When a robot's bumper is pushed in, this part must tell a sensor at once. It is fixed to the bumper's bar and moves with it.

Datum is the sensor's middle, y rearward. The bar is aluminium tube, 45 mm across, with its axis at y = −210 and at the sensor's height. The bar goes back squarely by up to 90 mm. The inductive sensor hangs from the floor 25 mm above, has a head 30 mm square and looks rearward. It reports safe while it sees metal within 10 mm, and its gap is set to 6 mm. If the part breaks off, the sensor must also report a stop.

It works under the floor, in mud and spray, with no load but its own weight and shaking. Thirty a year.

The sensor has to lose its metal as the bumper goes back, so the target must stand behind the sensor and move away from it. I cut a flat plate with a window that surrounds the head. An upright plate, welded to the window's rear edge, is the target. Its face stands 6 mm behind the head and leaves the 10 mm range after 4 mm of travel. If the flat plate falls off, the metal is gone too and the robot stops. If only the upright plate breaks off, the bare edge is left 9 mm behind the head, so the sensor reports a stop at once, or after 1 mm of travel at the latest.

The flat plate's edge alone would be too low a target. The 10 mm range holds for a target as large as the head's face, 30 mm square, and the edge is only 6 mm high, so at a gap of 6 mm the sensor might not see it and the robot would not run. The upright plate is therefore 34 mm wide, 30 high and 3 thick, and centred on the sensor's height. So wide, it still passes between the sensor's two studs, which hang from the floor with 40 mm between them, when the bumper is slid on. Its top stays 10 mm below the floor.

The window is 60 mm wide and 134 long. At full stroke its front edge still stays 5 mm from the head.

The flat plate is 5052, 6 mm thick, laser-cut and welded to the back of the bar. The neck is 56 mm wide and spreads to 76 mm, which leaves an 8 mm strip on each side of the window and 12 mm behind it. The upright plate is laser-cut from 5052 too, and welded on from behind, so that no bead stands in the sensor's gap.

CAD program (FreeCAD, mm):

```python
"""Tongue."""

import FreeCAD as App
import Part
from FreeCAD import Vector

BUMPER = (-460, 508)
BUMPER_D = 45
BUMPER_TRAVEL = 90
TONGUE_T = 6
TONGUE_END = -214
SENSOR_Y = -250
SENSOR_L = 30
SENSOR_GAP = 6
TARGET = (34, 30, 3)  # the upright plate's width, height and thickness; the sensor's range holds for 30 x 30


def upright_edges(shape):
    """The straight edges parallel to z."""
    return [e for e in shape.Edges
            if len(e.Vertexes) == 2
            and abs(e.Vertexes[0].X - e.Vertexes[1].X) < 1e-6
            and abs(e.Vertexes[0].Y - e.Vertexes[1].Y) < 1e-6]


def make_tongue():
    """The sensor hangs in its window and sees the upright plate on the window's rear edge, which leaves its range after 4. The sensor's middle lies at y = -250, z = 508 here."""
    on, window = BUMPER[1] - TONGUE_T / 2, SENSOR_Y - SENSOR_L / 2 - BUMPER_TRAVEL - 5
    side = [(28, BUMPER[0] + BUMPER_D / 2), (28, window - 22), (38, window - 10), (38, TONGUE_END)]
    corners = [Vector(x, y, on) for x, y in side + [(-x, y) for x, y in side[::-1]]]
    tongue = Part.Face(Part.makePolygon(corners + corners[:1])).extrude(Vector(0, 0, TONGUE_T))
    tongue = tongue.makeFillet(8, [e for e in upright_edges(tongue) if abs(e.CenterOfMass.y - TONGUE_END) < 1e-3])

    (wide, high, t), face = TARGET, SENSOR_Y + SENSOR_L / 2 + SENSOR_GAP
    opening = Part.makeBox(60, face + t - window, TONGUE_T, Vector(-30, window, on))
    tongue = tongue.cut(opening.makeFillet(5, upright_edges(opening)))

    plate = Part.makeBox(wide, t, high, Vector(-wide / 2, face, BUMPER[1] - high / 2))  # welded on from behind
    return tongue.fuse(plate).removeSplitter()


result = make_tongue()
Part.show(result)
```
